Under the bed of a toy sewing machine, a 4 mm shaft carries the stitching hook at its left end and a gear at its right, and needs a bracket to run in. From the base's centre at the bed's underside (x right, y away from the child), the shaft lies at y = −6, 13.2 mm down; an eccentric bears on the bracket at x = −62.5 under a spring load of 11 N, the gear starts at x = 44.5, and a feed dog slides on a stud with a 3 mm tail at y = 26, 11.2 mm down, just left of the eccentric's bearing face. Fixings are 3 mm rivets at (−55.5, ±14) and (0, ±14) and 2.9 mm screws at (30, ±17), a 3 mm pip comes through at (21, 17), and a timing pin must pass through the gear into a 2.5 mm hole in the bracket, 6.35 mm in front of the shaft; the table is 35 mm down and 50,000 are needed a year.

Two bearings 104 mm apart have to line up without adjustment, so both belong in one piece: a U of 2 mm DC01 sheet, made in a progressive die and zinc plated. Its back lies flat under the bed, 42 mm wide, and its legs reach 20.2 mm down.

Each leg has a 4.1 mm hole, which gives the shaft 0.1 mm of running room in grease. The left leg's outer face stands at x = −62.5 and takes the eccentric's thrust.

The feed stud sits 32 mm behind the shaft, beyond the leg's width. The left leg therefore grows an arm to y = 31, with a 3.1 mm hole for the stud's tail. The right leg has the 2.5 mm timing hole.

The back is pierced 3.1 mm for rivets, 3.5 mm for screws and 4 mm round the pip, which so stays free of the bracket.

The model, in OpenSCAD:

```openscad
// Looper bracket. z = 0 is the table, 35.2 mm below the bed's underside.

$fn = 96;
eps = 0.01;

BASE_T = 0.8;
BED = 36;
RIVET_HOLE = 3.1;
PLATE_RIVETS = [for (x = [-55.5, 0], y = [-14, 14]) [x, y]];
BODY_SCREWS = [for (x = [30, 66], y = [-17, 17]) [x, y]];
BODY_HOLE = 3.5;
PIPS = [[21, 17], [75, 17]];
PIP_D = 3;
AXIS_Z = 93;
RUN_D = 4.1;
// pins through gears and brackets hold needle and hook at the bottom of the stroke while the gears are meshed
TIMING_R = 6.35;
TIMING_D = 2.5;
NEEDLE_Y = -6;
LOWER_Z = 22;
GEARS = [for (k = [0:3]) [NEEDLE_Y * k / 3, AXIS_Z + (LOWER_Z - AXIS_Z) * k / 3]];
BRACKET_T = 2;
BEND_R = 1.2;
LEG_X = [-61.5, 42.6];
LOOPER_W = 42;
LEG_END = 15;
CAM_THROW = 2;
DOG_ARM = 32;
UNDER_BED = BED - BASE_T;
FEED_STUD = [NEEDLE_Y + DOG_ARM, LOWER_Z + CAM_THROW];

function timing_hole(at) = [[at[0] - TIMING_R, at[1]], TIMING_D];

LOOPER_Z = UNDER_BED - BRACKET_T / 2;
LOOPER_ARM = [FEED_STUD[0] + 5, FEED_STUD[1] + 5];
LOOPER_HOLES = [
    for (at = PLATE_RIVETS) [at, RIVET_HOLE],
    for (i = [0, 1]) [BODY_SCREWS[i], BODY_HOLE],
    [PIPS[0], PIP_D + 1]
];
LEG_HOLES = [
    [0, GEARS[3], RUN_D],
    [1, GEARS[3], RUN_D],
    [0, FEED_STUD, RIVET_HOLE],
    [1, each timing_hole(GEARS[3])]
];

half = LOOPER_W / 2;
arm_y = LOOPER_ARM[0];
arm_z = LOOPER_ARM[1];
CORNER_R = 2;

function arc(center, r, from, to, steps = 24) =
    [for (i = [0:steps])
        let (a = from + (to - from) * i / steps)
        center + r * [cos(a), sin(a)]];

// Outline over the sheet's middle line, grown by an offset, with its top corners rounded.
module block(grow, radius, end = LEG_END) {
    x0 = LEG_X[0] - grow;
    x1 = LEG_X[1] + grow;
    top = LOOPER_Z + grow;
    hull() {
        translate([x0, end]) square([x1 - x0, 1]);
        for (x = [x0 + radius, x1 - radius])
            translate([x, top - radius]) circle(radius);
    }
}

// Extrudes a y-z outline through the thickness of a leg.
module on_leg(leg, thickness = BRACKET_T) {
    translate([LEG_X[leg], 0, 0])
        rotate([90, 0, 90])
            linear_extrude(thickness, center = true)
                children();
}

module bent_sheet() {
    rotate([90, 0, 0])
        linear_extrude(LOOPER_W, center = true)
            difference() {
                block(BRACKET_T / 2, BEND_R + BRACKET_T);
                block(-BRACKET_T / 2, BEND_R, LEG_END - eps);
            }
}

// arm for the feed stud, on the first leg
module arm() {
    on_leg(0)
        polygon(concat(
            [[0, LEG_END], [arm_y, LEG_END]],
            arc([arm_y - 2, arm_z - 2], 2, 0, 90),
            arc([half + 1, arm_z + 1], 1, 270, 180),
            [[half, arm_z + 2], [0, arm_z + 2]]
        ));
}

// Cutter that rounds the lower corners of a leg from y0 to y1.
module lower_corners(leg, y0, y1) {
    on_leg(leg, BRACKET_T + 2 * eps)
        difference() {
            translate([y0 - eps, LEG_END - eps])
                square([y1 - y0 + 2 * eps, CORNER_R + eps]);
            hull()
                for (y = [y0 + CORNER_R, y1 - CORNER_R])
                    translate([y, LEG_END + CORNER_R]) circle(CORNER_R);
        }
}

difference() {
    union() {
        bent_sheet();
        arm();
    }

    // lower corners of the legs
    lower_corners(0, -half, arm_y);
    lower_corners(1, -half, half);

    for (hole = LEG_HOLES)
        on_leg(hole[0], 2 * BRACKET_T)
            translate(hole[1]) circle(d = hole[2]);

    for (hole = LOOPER_HOLES)
        translate([hole[0][0], hole[0][1], LOOPER_Z])
            cylinder(d = hole[1], h = 2 * BRACKET_T, center = true);
}
```
